The upper deck of a camera drone carries its battery. Datum: the aircraft's centre, x across, y aft.

- Eight posts below, M3, at x = ±21 and y = −118, −66, 48 and 125 mm.
- Battery on top, 0.86 kg, 75 mm wide, from y = −76 to 86 mm; up to 54 N. Two 25 mm straps pass round the deck at y = −47 and 66 mm.
- Camera below, pivoting at y = −100 mm, 27 mm under the deck. It looks forward and up to 60°, and needs a free view.
- Power inlet: a body of 21 × 10 mm passes through at (0, 114), with M3 screws at x = ±16 mm. It is wired from below, and the deck must come off without unsoldering.
- Two steadying strips hang on M3 posts at (±26.4, 111.3).
- Light, and safe beside live terminals.
- Carbon fibre can't be cut. 2,000 a year.

With live terminals passing through it, the deck should insulate. Phenolic laminate does, and 3 mm sheet is routed without special tooling.

The plate is 53 mm wide, which puts 5.5 mm of material outside the post centres. Small ears widen it to 63 mm where the strips hang. At the nose a 31 mm notch runs back to y = −107 mm, since the camera's line of sight at 60° crosses the deck at about y = −116 mm.

The inlet's slot is 21.4 mm wide and open aft. With the screws out, the plate slides forward off the wired inlet. The inlet's screws get 4.2 mm holes for press-in nuts.

Under the battery, four bays of triangular windows save about 14 g. Their 4 mm diagonal ribs keep the plate from racking, which plain rectangular windows would resist less. The cost is a web of only 1.4 mm between a window and each post hole at y = 48 mm.

The part in CadQuery (millimetres):

```python
"""Top plate."""

import math
import cadquery as cq

LEFT, RIGHT = SIDES = (-1, 1)
MOTOR_X, MOTOR_Y = 135, 122
PLATE_T = 3
M3_HOLE = 3.2
PRESS_NUT_HOLE = 4.2
BODY_HALF, NOSE_Y, NOTCH_HALF, PRONG_R = 26.5, -123.5, 15.5, 5.4
STANDOFF_X, STANDOFF_YS = 21, (-118, -66, 48, 125)
TOP_NOTCH_Y = -107
TOP_END_Y = 131
INLET_SLOT_HALF, INLET_SLOT_Y = 10.7, 107  # open aft, so that the top plate slides off the wired inlet
EAR_X, EAR_FROM, EAR_TO = 31.5, 105, 117  # the cross strips hang under these ears
TOP_OUTLINE = [(NOTCH_HALF, TOP_NOTCH_Y, 2), (NOTCH_HALF, NOSE_Y, PRONG_R), (BODY_HALF, NOSE_Y, PRONG_R), (BODY_HALF, EAR_FROM - 8, 8), (EAR_X, EAR_FROM, 6), (EAR_X, EAR_TO, 6),
               (BODY_HALF - 1, TOP_END_Y, PRONG_R), (INLET_SLOT_HALF, TOP_END_Y, 3), (INLET_SLOT_HALF, INLET_SLOT_Y, 2)]
TRUSS_Y, TRUSS_PITCH, TRUSS_BAYS, TRUSS_RIB = -42, 40, 4, 4  # cross-braced windows of the top plate
STRIP_L = 109
STRIP_OFFSET = 6
STRIP_ANGLE = 2.5
XT90_Y = 114
XT90_SCREWS = 32


def both_halves(corners):
    return [*corners, *((-x, y, r) for x, y, r in reversed(corners))]


def rounded(corners):
    """A plate-thick polygon whose corners (x, y, radius) are rounded."""
    body = cq.Workplane("XY").polyline([corner[:2] for corner in corners]).close().extrude(PLATE_T)
    for x, y, radius in corners:
        body = body.edges("|Z").edges(cq.selectors.NearestToPointSelector((x, y, PLATE_T / 2))).fillet(radius)
    return body


STANDOFFS = [(side * STANDOFF_X, y) for y in STANDOFF_YS for side in SIDES]
tilt = math.radians(STRIP_ANGLE)
STRIP_END_X = STRIP_L * math.cos(tilt) - STRIP_OFFSET * math.sin(tilt)
STRIP_END_Y = -STRIP_L * math.sin(tilt) - STRIP_OFFSET * math.cos(tilt)
STRIP_SCREWS = [(side * (MOTOR_X - STRIP_END_X), MOTOR_Y + STRIP_END_Y) for side in SIDES]
PLUG_SCREWS = [(side * XT90_SCREWS / 2, XT90_Y) for side in SIDES]

reach, gap = (TRUSS_PITCH - TRUSS_RIB) / 2, TRUSS_RIB / math.sqrt(2)
plate = rounded(both_halves(TOP_OUTLINE))
for y in (TRUSS_Y + bay * TRUSS_PITCH for bay in range(TRUSS_BAYS)):
    for way in SIDES:
        plate = plate.cut(rounded([(way * gap, y, 2), (way * reach, y - reach + gap, 2), (way * reach, y + reach - gap, 2)]))
        plate = plate.cut(rounded([(0, y + way * gap, 2), (gap - reach, y + way * reach, 2), (reach - gap, y + way * reach, 2)]))

result = (
    plate.faces(">Z").workplane(origin=(0, 0, 0))
    .pushPoints(STANDOFFS + STRIP_SCREWS).hole(M3_HOLE)
    .faces(">Z").workplane(origin=(0, 0, 0))
    .pushPoints(PLUG_SCREWS).hole(PRESS_NUT_HOLE)
)
```
